Ten sliding acetal bars, each 8 mm wide, must be held in line behind a cell sorter's upright plate while they travel 80 mm, dry and each about two thousand times a day. Measure x uphill along the track and y up from its floor.

The bars are centred at x = 33.75 and every 20.5 mm downhill to −150.75; they reach from y = 0.5 to 12. The plate has an opening for them from y = −9 up, and offers a flat rear face below it. Two 5 mm dowels at x = 6.25 and −116.75 and two M4 threads at −96 and −20, all at y = −20, are there for fixing. Three 18 mm pillars pass at x = −150, −57 and 35, y = −20. With a bar fully forward, the joint behind it comes to 7 mm from the plate's rear face. Sixty a year.

With only 7 mm between the plate and the oncoming joints, the guide is a flat plate, 6 mm thick. It is of PET, the crystalline kind sold for sliding parts, and not of acetal like the bars: acetal running dry on acetal squeaks and wears many times faster than on a different plastic, so the ways would wear loose. PET lets acetal bars slide without grease and hardly swells.

Each way is 8.2 mm wide with its bottom at y = 0.4, so a bar has 0.1 mm on each side and below. The ways are open at the top. That lets the cutter make all ten with the plate stood on edge, and 12.3 mm of material remains between neighbours.

The plate is 213 × 45 mm, from y = −35 to 10. Its lower part lies on the solid face below the opening. The dowel holes are H7 and 123 mm apart, so the dowels set the ways' position and the screws, in 4.5 mm holes, only clamp. The pillars pass through 19 mm holes with 0.5 mm all round, so they don't fight the dowels.

The part in CadQuery (millimetres):

```python
"""Gate guide, of crystalline PET: the bars are acetal, which wears fast on itself."""

import cadquery as cq

PLATE_T = 10
LANES, LANE_PITCH, LANE_MID = 10, 20.5, -45
LANE_X = [LANE_MID + ((LANES - 1) / 2 - i) * LANE_PITCH for i in range(LANES)]
GATE_BAR_X = -13.5
GATE_BAR_W = 8
GATE_BAR_H = 12
GATE_PLAY = 0.2
GATE_GUIDE_T, GATE_GUIDE_SCREWS = 6, ((-96, -20), (-20, -20))
DOWEL_D = 5
DOWELS = [(LANE_X[i], -20) for i in (2, 8)]
BAR_PILLAR_D = 18
BAR_PILLARS = ((-150, -20), (-57, -20), (35, -20))
CLEAR = {3: 3.4, 4: 4.5, 5: 5.5, 6: 6.6, 8: 9}

x0, x1 = BAR_PILLARS[0][0] - 14, BAR_PILLARS[-1][0] + 14
y0, y1 = -35, GATE_BAR_H - 2
slot_y0 = 0.5 - GATE_PLAY / 2

guide = (
    cq.Workplane("XY", origin=(0, 0, -PLATE_T))
    .center((x0 + x1) / 2, (y0 + y1) / 2)
    .rect(x1 - x0, y1 - y0)
    .extrude(-GATE_GUIDE_T)
    .edges("|Z")
    .fillet(3)
)

guide = (
    guide.faces(">Z")
    .workplane(origin=(0, 0, -PLATE_T))
    .pushPoints([(x + GATE_BAR_X, (slot_y0 + GATE_BAR_H) / 2) for x in LANE_X])
    .rect(GATE_BAR_W + GATE_PLAY, GATE_BAR_H - slot_y0)
    .cutBlind(-GATE_GUIDE_T)
)

guide = (
    guide.faces(">Z")
    .workplane(origin=(0, 0, -PLATE_T))
    .pushPoints(BAR_PILLARS)
    .hole(BAR_PILLAR_D + 1)
    .pushPoints(GATE_GUIDE_SCREWS)
    .hole(CLEAR[4])
    .pushPoints(DOWELS)
    .hole(DOWEL_D)  # H7
)

result = guide
```
